- Closes the right side of a tracked robot's hull and carries one track drive. x is measured from the hull's centre plane, y forward and z from the ground, in mm.
- The floor's edge meets it at x 240, z 170 to 173.
- The drive's flange bears on its outside at x 305, with its axis at y 584, z 243: spigot 90, six M8 screws on a circle of 115.
- Two 40 mm square cross tubes pass through at y -190 and 200, z 201, and are joined to it.
- The rear wall's inner face is at y -517 and the nose's at y 669. The nose slopes from (y 544, z 415) to (y 669, z 343). A flat rim lies on top at z 418; from y 525 forward the nose's 3 mm top flange lies between the rim and the side, whose edge is at z 415 there.
- Reversing with a stone in the track loads the sprocket with 10 kN, 99 mm outside the wall. A separate 6 mm plate inside backs the drive area.
- Mud and spray outside; water that gets in must run out through an M12 drain plug.
- 200 a year.

The side has to join floor, drive, cross tubes and rim, and keep water away from the floor. One sheet of 3 mm S235 does this with two folds, so no seam runs along the bottom corner. Laser cutting and a press brake need no tooling of their own at 200 a year.

The wall drops from z 418 to 160, turns inward as a sill, and ends in a 14 mm upright lip at x 240. The floor's edge is welded to that lip. The sill's inside lies 10 mm below the floor's top, so water that runs down the wall collects there, and a 12.3 mm hole at x 272, y -300 takes the drain plug.

The cross tubes pass through openings of 40.4 mm, which leaves 0.2 mm a side for fitting before welding. The drive's spigot has a 90.5 mm hole, and its screws have 9 mm holes. The 3 mm wall is not meant to take the sprocket's 10 x 0.099 = 0.99 kN m alone; the 6 mm plate behind it shares that moment.

The part in CadQuery (millimetres):

```python
"""Right hull side."""

import math
import cadquery as cq

CLEAR = {3: 3.4, 4: 4.5, 5: 5.5, 6: 6.6, 8: 9, 12: 13.5, 16: 17}  # clearance holes, by thread
TRACK_PITCH = 60
CORD = 2.5
TOP_RUN = 355
TEETH = 12
ROOT_R = TEETH * TRACK_PITCH / (2 * math.pi) - CORD
SPROCKET_Y, SPROCKET_Z = 584, TOP_RUN - ROOT_R
BEAM_WALL = 3
BEAM_Z = 201
CROSS_TUBE, CROSS_Y = (40, 40), (-190, 200)
HOUSING_SPIGOT = (90, 14)
HOUSING_CIRCLE = 115
HULL_X, HULL_REAR, HULL_T, HULL_LOW, HULL_TOP = 305, -520, 3, 160, 421
HULL_FRONT, NOSE_Z, NOSE_Y, NOSE_LAP = 672, 345, 545, 20
SILL_X = 240
SILL_TOP = 174
WALL_TOP = HULL_TOP - HULL_T
DRAIN = (272, -300)
M12_HOLE = 12.3


def tan(angle):
    return math.tan(math.radians(angle))


def folded_side():
    """The side sheet with its sill, bent at an inside radius of one thickness."""
    t = HULL_T
    section = [
        (SILL_X, SILL_TOP),
        (SILL_X, HULL_LOW),
        (HULL_X, HULL_LOW),
        (HULL_X, HULL_TOP),
        (HULL_X - t, HULL_TOP),
        (HULL_X - t, HULL_LOW + t),
        (SILL_X + t, HULL_LOW + t),
        (SILL_X + t, SILL_TOP),
    ]
    return (
        cq.Workplane("XZ")
        .polyline(section)
        .close()
        .extrude(HULL_FRONT, both=True)
        .edges("|Y")
        .filter(lambda e: abs(e.Center().z - HULL_LOW - t) < 0.01)
        .fillet(t)
        .edges("|Y")
        .filter(lambda e: abs(e.Center().z - HULL_LOW) < 0.01)
        .fillet(2 * t)
    )


def hull_inside():
    """The inside of rear wall, rim and nose, seen from the side."""
    t, rear, lap = HULL_T, HULL_REAR + HULL_T, NOSE_Y - NOSE_LAP
    slope = math.degrees(math.atan2(WALL_TOP - NOSE_Z, HULL_FRONT - NOSE_Y))
    outline = [
        (rear, HULL_LOW),
        (HULL_FRONT - t, HULL_LOW),
        (HULL_FRONT - t, NOSE_Z - t * tan(45 - slope / 2)),
        (NOSE_Y - t * tan(slope / 2), WALL_TOP - t),
        (lap, WALL_TOP - t),
        (lap, WALL_TOP),
        (rear, WALL_TOP),
    ]
    # the two bends of the nose
    return (
        cq.Workplane("YZ")
        .polyline(outline)
        .close()
        .extrude(HULL_X)
        .edges("|X")
        .filter(lambda e: e.Center().y > lap + 1 and e.Center().z > HULL_LOW + 1)
        .fillet(t)
    )


housing_holes = (
    cq.Workplane("YZ", origin=(HULL_X, SPROCKET_Y, SPROCKET_Z))
    .circle(HOUSING_SPIGOT[0] / 2 + 0.25)
    .polarArray(HOUSING_CIRCLE / 2, 0, 360, 6)
    .circle(CLEAR[8] / 2)
    .extrude(-HULL_T)
)

cross_holes = (
    cq.Workplane("YZ", origin=(HULL_X, 0, 0))
    .pushPoints([(y, BEAM_Z) for y in CROSS_Y])
    .rect(CROSS_TUBE[0] + 0.4, CROSS_TUBE[1] + 0.4)
    .extrude(-HULL_T)
    .edges("|X")
    .fillet(1.5 * BEAM_WALL)
)

drain_hole = cq.Workplane("XY", origin=(*DRAIN, HULL_LOW)).circle(M12_HOLE / 2).extrude(HULL_T)

result = (
    folded_side()
    .intersect(hull_inside())
    .cut(housing_holes)
    .cut(cross_holes)
    .cut(drain_hole)
)
```
